To chip a golf ball, a soccer robot swings this piece forward under it. It hangs on two levers and swings through 25°. Datum: their hinge axis; x from the middle, y back, z up.

- It should throw the ball up at about 45°, also when the ball is 25 mm off centre.
- Waiting ball: 42.7 mm, centre at y −22.3, z −17.5; keep 3 mm clear of it.
- Carpet at z −38.8, not to be touched.
- Levers: 4.5 mm thick, inner faces at x ±35.5, y 2.7 to 8.1, lower ends at z −37.6. Each has 2.5 mm m6 pins at (5.4, −35.1) and (5.4, −28.1), entering this piece 4 mm, and an M2 screw at (5.4, −31.6), entering 3.5 mm.
- Arms' inner faces: x ±43.
- An 11 mm plunger strikes the back.
- Loads: 1,000 N down in a chip; 200 N from a pass.
- Make 12 a year.

A face at 45° at rest throws the ball up and forward, at an angle still to be tested. The section is nearly triangular, 14.5 mm high and 15 mm deep. It is 80 mm wide, which leaves 3 mm to each arm and still meets a ball 25 mm off centre.

At rest the sole is level with the levers' ends, 1.2 mm above the carpet. Its back edge is √(8.1² + 37.6²) = 38.46 mm from the hinge axis, so 12° into the swing it passes only 0.3 mm above the carpet: clear, but with little left for play or raised pile. At rest the tip reaches y −6.9, and the waiting ball is then 3.7 mm from the face. The tip ends in a 0.2 mm land, since a knife edge would burr.

The piece is solid 7075-T6, for the blows on face and back. It is squared up from bar, notched and drilled from both ends, and the slope is cut last on an angle plate, so three axes are enough.

Each notch stands 0.1 mm clear of the lever's front. The two pins alone set the lever, and their holes are reamed to 2.48 mm to hold them by a press fit.

CAD program (build123d, mm):

```python
"""Wedge, drawn in side view: X is the brief's y + 6.5, Y its z + 37.6, and Z runs along its x."""

from math import radians, tan
from build123d import *

SMALL, MEDIUM, SCREW = 1.6, 2, 2.5  # screw sizes; this piece takes only the M2, between each lever's pins
PITCH = {SMALL: 0.35, MEDIUM: 0.4, SCREW: 0.45, 3: 0.5}
PIN_PRESS = 0.02
LEAD = 0.3  # lead-in chamfers
WEDGE_W, WEDGE_TIP, WEDGE_LAND, WEDGE_TOP, WEDGE_ANGLE = 80, (-0.4, 0), 0.2, 14.5, 45
LEVER_T = 4.5
LEVER_FRONT = 9.2
LEVER_BACK = 14.6
LEVER_Y = (LEVER_FRONT + LEVER_BACK) / 2
LEVER_PINS = [(LEVER_Y, 2.5), (LEVER_Y, 9.5)]
LEVER_PIN_D = 2.5
LEVER_PIN_IN = 4
LEVER_SCREW, LEVER_SCREW_L = (LEVER_Y, 6), 8
NOTCH_PLAY = 0.1
LEVER_X = WEDGE_W / 2 - LEVER_T  # the levers' inner faces


def tap_depths(size, engaged):
    """How deep a blind hole is tapped and drilled for a screw that enters so far."""
    run_out = round(1.5 * PITCH[size] + 0.06, 1)
    return engaged + run_out, engaged + 2 * run_out


class Bore(BasePartObject):
    """A stepped hole down the local Z axis: (diameter, depth) pairs, with a lead-in and a drill's point if asked."""

    def __init__(self, *steps, lead=0, point=False):
        rim, top = [(0, 0)] + [(steps[0][0] / 2 + lead, 0)] * bool(lead), lead
        for d, depth in steps:
            rim += [(d / 2, -top), (d / 2, -depth)]
            top = depth
        rim.append((0, -top - point * d / 2 / tan(radians(70))))
        section = Face(Wire.make_polygon([(r, 0, z) for r, z in rim]))
        super().__init__(Solid.revolve(section, 360, Axis.Z), mode=Mode.SUBTRACT)


def tapped(size, engaged):
    """A blind tapped hole."""
    thread, drill = tap_depths(size, engaged)
    Bore((size, thread), (size - PITCH[size], drill), point=True)


def reamed(d, depth):
    """A blind hole for a pin."""
    Bore((d, depth), (round(d - 0.1, 1), depth + 0.5), lead=LEAD, point=True)


def top(z, *points):
    """Places on a face that looks along +Z."""
    return Locations(*[Pos(*p, z) for p in points])


def under(z, *points):
    """Places on a face that looks along -Z."""
    return Locations(*[Pos(*p, z) * Rot(X=180) for p in points])


def wedge_section():
    y, z = WEDGE_TIP
    crest = y + (WEDGE_TOP - z - WEDGE_LAND) / tan(radians(WEDGE_ANGLE))
    return [(y, z), (LEVER_BACK, z), (LEVER_BACK, WEDGE_TOP), (crest, WEDGE_TOP), (y, z + WEDGE_LAND)]


with BuildPart() as part:
    with BuildSketch():
        Polygon(*wedge_section(), align=None)
    extrude(amount=WEDGE_W / 2, both=True)
    for side, face in ((-1, under), (1, top)):
        with Locations((LEVER_FRONT - NOTCH_PLAY, 0, side * WEDGE_W / 2)):
            Box(WEDGE_TOP, 2 * WEDGE_TOP + 2, 2 * LEVER_T, align=(Align.MIN, Align.CENTER, Align.CENTER), mode=Mode.SUBTRACT)
        with face(side * LEVER_X, LEVER_SCREW):
            tapped(MEDIUM, LEVER_SCREW_L - LEVER_T)
        with face(side * LEVER_X, *LEVER_PINS):
            reamed(LEVER_PIN_D - PIN_PRESS, LEVER_PIN_IN)

result = part.part
```
